A lid is wanted for the top of a robot's forearm. It closes the opening through which the wiring is reached, and it carries the small board that hands signals on to the tool.

Datum: the middle of the lid's seat, x toward the wrist.
- Seat: a flat pad, 86 × 64 mm, with corners of 7 mm radius at the rear and 17 mm at the front. Behind, it is milled into the forearm's skin, which leaves a low wall at x −46.
- Opening: x −32 to 20, y ±22 mm. A lower step with a cable bracket runs on to x 35, y ±14, and must be covered too.
- Threads: M3 at x −37, y ±26 and at x 26, y ±24 mm.
- Board: 44 × 40 mm, two holes for M3 screws 35 mm apart on its long centre line. It must lift out with the lid and have air behind it.
- The forearm swings fast, so grams count.
- Dusty hall; 1,500 a year.

Weight on a fast forearm costs motor torque, so I choose aluminium: 84 × 62 × 2 mm is under 30 g, about a third of the same plate in steel. 5052 is laser cut, deburred and painted.

The outline keeps 1 mm inside the pad's edge all round and 4 mm from the wall behind, with 6 mm corners behind and 16 mm in front. It covers the bracket's step with 7 mm to spare. Four 3.4 mm holes match the forearm's threads, and the nearest has nearly 3 mm of metal outside it.

The board has to pass the opening, which isn't centred on the seat. I set the board's middle at x −8. It then clears the opening by 2 mm behind and at the sides, and by 6 mm in front. Two 4.2 mm holes, at x −25.5 and 9.5, take pressed-in standoffs. 8 mm ones, flush outside, leave 6 mm of air behind the board.

The part in CadQuery (millimetres):

```python
"""Forearm hatch."""

import cadquery as cq

CLEARANCE = {3: 3.4, 4: 4.5, 5: 5.5, 6: 6.6, 8: 9}
HATCH = (84, 62)
HATCH_CORNERS = (6, 16)  # radii at the -x and +x ends
HATCH_SCREWS = [(-37, -26), (-37, 26), (26, -24), (26, 24)]
HATCH_SHEET = 2
STANDOFF = (4.2, 8)
RELAY_BOARD_AT = (-8, 0)
RELAY_BOARD_HOLES = [(-17.5, 0), (17.5, 0)]

plate = (
    cq.Workplane("XY")
    .rect(*HATCH)
    .extrude(HATCH_SHEET)
    .edges("|Z and <X")
    .fillet(HATCH_CORNERS[0])
    .edges("|Z and >X")
    .fillet(HATCH_CORNERS[1])
)

result = (
    plate.faces(">Z")
    .workplane(origin=(0, 0, HATCH_SHEET))
    .pushPoints(HATCH_SCREWS)
    .hole(CLEARANCE[3])
    .center(*RELAY_BOARD_AT)
    .pushPoints(RELAY_BOARD_HOLES)
    .hole(STANDOFF[0])
)
```
